A 2.6 kg indoor sweeping robot rests its nose on one swivelling caster, and this is the wheel. It turns on a fixed steel pin of 3.95 mm diameter whose axis must stand 14 mm above the floor. The fork's cheeks are 12.8 mm apart inside, and its hollow round the pin's axis is 30.4 mm across. The axis trails the swivel by 9 mm, so the wheel scrubs round whenever the robot changes direction. It rolls at up to 0.4 m/s through dust and hair, and may briefly carry the robot's whole weight, 26 N. The yearly need is 100.

With the axis 14 mm up, the wheel is 28 mm across, which leaves 1.2 mm to the fork's hollow. It is 12 mm wide, 0.4 mm clear of each cheek.

I turn it from acetal rod, which slides well on steel, so it needs no bearing that hair could jam. The pressure on the pin is low: 26 N / (3.95 × 12 mm) = 0.55 MPa. The bore is reamed to 4.15 mm, 0.2 mm over the pin, so that it still turns freely with some dust in it.

Both edges have a 2 mm bevel. This narrows the tread to 8 mm, so the wheel scrubs less as it swivels, and it rides over small grit and rug edges more easily when it meets them at an angle.

The part in OpenSCAD (millimetres):

```openscad
// Caster wheel, drawn lying on its side: the pin's axis is z, and z = 0 is the middle of the wheel's width.

$fn = 96;

CASTER_D = 28;
CASTER_W = 12;
CASTER_EDGE = 2;
CASTER_BORE = 4.15;
eps = 0.01;

module bore(d, z0, z1) {
    translate([0, 0, z0 - eps])
        cylinder(d = d, h = z1 - z0 + 2 * eps);
}

// A turned piece with a lead-in on each outer corner.
module turned(d, z0, z1, edge) {
    rotate_extrude()
        polygon([
            [0, z0],
            [d / 2 - edge, z0],
            [d / 2, z0 + edge],
            [d / 2, z1 - edge],
            [d / 2 - edge, z1],
            [0, z1]
        ]);
}

difference() {
    turned(CASTER_D, -CASTER_W / 2, CASTER_W / 2, CASTER_EDGE);
    bore(CASTER_BORE, -CASTER_W / 2, CASTER_W / 2);
}
```
